One of two side shells closing a microscope's lamp housing; they meet on the mid-plane y = 0, and this one lies at negative y. x runs rearward from an upright joint axis, z up from the arm block's underside.
- Inside: block and lamp gear from x = −138 to 260, up to z = 162. Steel tray side at y = −72, with M4 threads at x = 78 and 228, z = 48 and 120.
- Through the floor: a neck 104 mm across at x = 0, and a 10 mm spindle with a nut 18.5 mm across its corners at x = −103.
- Through the front: a moving arm 96 mm wide, from z = 28 upward, ahead of x = −58.
- Through the rear: a 6 mm shaft at z = 91.
- A fan blows down through the floor, x 170 to 240, 35 mm to this side.
- 100 W lamp behind a metal hood; flame-rated material. Wiped clean. 200 a year.

A light shell about 420 mm long, at 200 a year, suits vacuum forming in flame-rated ABS. The draw about doubles the sheet's area, so it takes 6 mm sheet to leave the 3 mm wall on average. One simple tool shapes it, and a router cuts the openings.

The shell is drawn sideways from the mid-plane, so every wall around it leans by 3° and leaves the tool freely. Its side stands at 75 mm, which puts the inner face on the tray at 72. Edges are rounded to 14 mm, so the sheet does not thin at sharp corners and a cloth runs over them. The top, at z = 170, stays clear of the lamp gear.

The neck gets half of a 106 mm hole, the spindle half of a 24 mm one, and the arm a slot reaching 50 mm from the mid-plane. Six slots, 6 mm wide, let the fan's air out; a notch passes the rear shaft. Four screw holes have shallow 10 mm spot faces, which give the heads a flat seat. The rim stops 0.2 mm short of the mid-plane, so the shells never push each other apart.

Each air slot ends 6 mm short of the rim. Slots run out through the rim would leave five tongues, 6 mm wide and 35 mm long, held at one end only, and about 10 N at its tip would snap one, which a wiping hand can reach. The strip along the rim ties the tongues together. It is 66 mm long and held at both ends, and even without their help it bears about 40 N in its middle (9 mm³ × 40 MPa × 8 / 66 mm). It costs a fifth of the slots' area. The other shell's designer is asked for the same 6 mm strip; the two shells' slots then still open 20 cm², against 18 cm² round the fan's hub.

The model, in FreeCAD:

```python
"""Lamp cover near."""

import FreeCAD as App
import Part
from FreeCAD import Vector
import math

CLEAR = {2: 2.4, 2.5: 2.9, 3: 3.4, 4: 4.5, 5: 5.5, 6: 6.6, 8: 9, 10: 11}
WALL, DRAFT, SKIRT = 3, 3, 12  # formed covers: their wall, their least draft, and how far the forming tool runs on past the rim


def grid(us, vs):
    return [(u, v) for u in us for v in vs]


NECK_D = 104
PLINTH = 26
BALANCE_X = -103
HOUSING_HALF, HOUSING_EDGE, ARM_OPENING, OPENING_LOW, OPENING_BACK = 75, 14, 50, 28, -58
HOUSING_SIDE = [(-132, -9, 26), (40, -21, 400), (278, -60, 26), (260, 170, 26), (-124, 170, 46), (-149, 82, 110)]
HOUSING_PLAN = [(-200, -40, 0), (340, -40, 0), (340, HOUSING_HALF, 0), (52, HOUSING_HALF, 300), (-200, 66, 0)]
HOUSING_SCREWS, HOUSING_SEAT, HOUSING_VENTS = grid((78, 228), (48, 120)), HOUSING_HALF - 0.6, [175 + 12 * k for k in range(6)]
VENT_STRIP = 6  # left between the air slots and the rim, to tie the tongues between the slots together
TRAY_THICK = 3
TURRET_Z = 62
CHANGER_NOTCH = 10
UP = Vector(0, 0, 1)
PY = Vector(0, 1, 0)
ALONG = {"y": PY, "z": UP}


def point(axis, spot, at):
    return {"y": Vector(spot[0], at, spot[1]), "z": Vector(spot[0], spot[1], at)}[axis]


def rounded_path(corners, axis, at):
    """Lines and tangent arcs through corners (u, v, radius), closed, on the plane across an axis."""
    spots, marks = [point(axis, c, at) for c in corners], []
    for k, (corner, here) in enumerate(zip(corners, spots)):
        radius = corner[2]
        if not radius:
            marks.append((here, None, here))
            continue
        back = (spots[k - 1] - here).normalize()
        on = (spots[(k + 1) % len(spots)] - here).normalize()
        half = back.getAngle(on) / 2
        run = radius / math.tan(half)
        middle = here + (back + on).normalize() * (radius / math.sin(half) - radius)
        marks.append((here + back * run, middle, here + on * run))
    edges = []
    for k, (start, middle, end) in enumerate(marks):
        if middle is not None:
            edges.append(Part.Arc(start, middle, end).toShape())
        following = marks[(k + 1) % len(marks)][0]
        if (following - end).Length > 1e-6:
            edges.append(Part.LineSegment(end, following).toShape())
    return Part.Wire(edges)


def box(u0, u1, v0, v1, radius=0):
    """The corners of a rectangle."""
    return [(u0, v0, radius), (u1, v0, radius), (u1, v1, radius), (u0, v1, radius)]


def inset(corners, by):
    """Anticlockwise corners with each side moved in."""
    moved = []
    for k, corner in enumerate(corners):
        before, here, after = (Vector(c[0], c[1], 0) for c in (corners[k - 1], corner, corners[(k + 1) % len(corners)]))
        a, b = (here - before).normalize(), (after - here).normalize()
        turn = a.cross(b).z
        new = here + (b - a) * (by / turn)
        moved.append((new.x, new.y, corner[2] - math.copysign(1, turn) * by if corner[2] else 0))
    return moved


def slab(corners, axis, start, end):
    """An outline, extruded along an axis."""
    return Part.Face(rounded_path(corners, axis, start)).extrude(ALONG[axis] * (end - start))


def holes(d, axis, spots, start, end):
    return [Part.makeCylinder(d / 2, end - start, point(axis, s, start), ALONG[axis]) for s in spots]


def half_form(side, draft, plan, edge, wall):
    """The solid shape of a half cover that is drawn along +y: its side view with each wall's draft, cut to its plan, with round edges. With a wall, the room inside it."""
    deep = max(c[1] for c in plan) + 2
    lean = math.radians(draft)
    sections = []
    for y in (-SKIRT, deep):
        # the corner radii stay the same along the draft
        leaning = [(moved[0], moved[1], corner[2]) for moved, corner in zip(inset(side, y * math.tan(lean)), side)]
        sections.append(rounded_path(inset(leaning, wall / math.cos(lean)), "y", y))
    form = Part.makeLoft(sections, True, True)
    form = form.common(slab(inset(plan, wall), "z", -400, 400))
    # the edges around the outer face, without the lines across it where its bend starts and ends
    around = [e for e in form.Edges if e.BoundBox.YMin > 50 and e.BoundBox.XLength > 0.1]
    return form.makeFillet(edge - wall, around)


def housing_form(wall=0):
    return half_form(HOUSING_SIDE, DRAFT, HOUSING_PLAN, HOUSING_EDGE, wall)


def lamp_cover():
    cover = housing_form().cut(housing_form(WALL))
    cover = cover.common(Part.makeBox(800, 199.8, 800, Vector(-400, 0.2, -400)))
    tools = [Part.makeBox(OPENING_BACK + 200, ARM_OPENING, 300 - OPENING_LOW, Vector(-200, 0, OPENING_LOW))]
    tools += holes(NECK_D + 2, "z", [(0, 0)], -60, 20)
    tools += holes(24, "z", [(BALANCE_X, 0)], -60, 20)
    for x in HOUSING_VENTS:
        tools.append(slab(box(x - 3, x + 3, 0.2 + VENT_STRIP, 35, 2.9), "z", -80, 0))
    tools += holes(CLEAR[4], "y", HOUSING_SCREWS, 0, 200)
    tools += holes(10, "y", HOUSING_SCREWS, HOUSING_SEAT, 200)
    tools.append(SHAFT_NOTCH)
    for tool in tools:
        cover = cover.cut(tool)
    return cover


BULKHEAD_Z = PLINTH + TRAY_THICK
SHAFT_NOTCH = Part.makeBox(30, CHANGER_NOTCH / 2, CHANGER_NOTCH, Vector(265 - 15, 0, BULKHEAD_Z + TURRET_Z - CHANGER_NOTCH / 2))
part = lamp_cover()

result = part.mirror(Vector(0, 0, 0), PY)
Part.show(result)
```
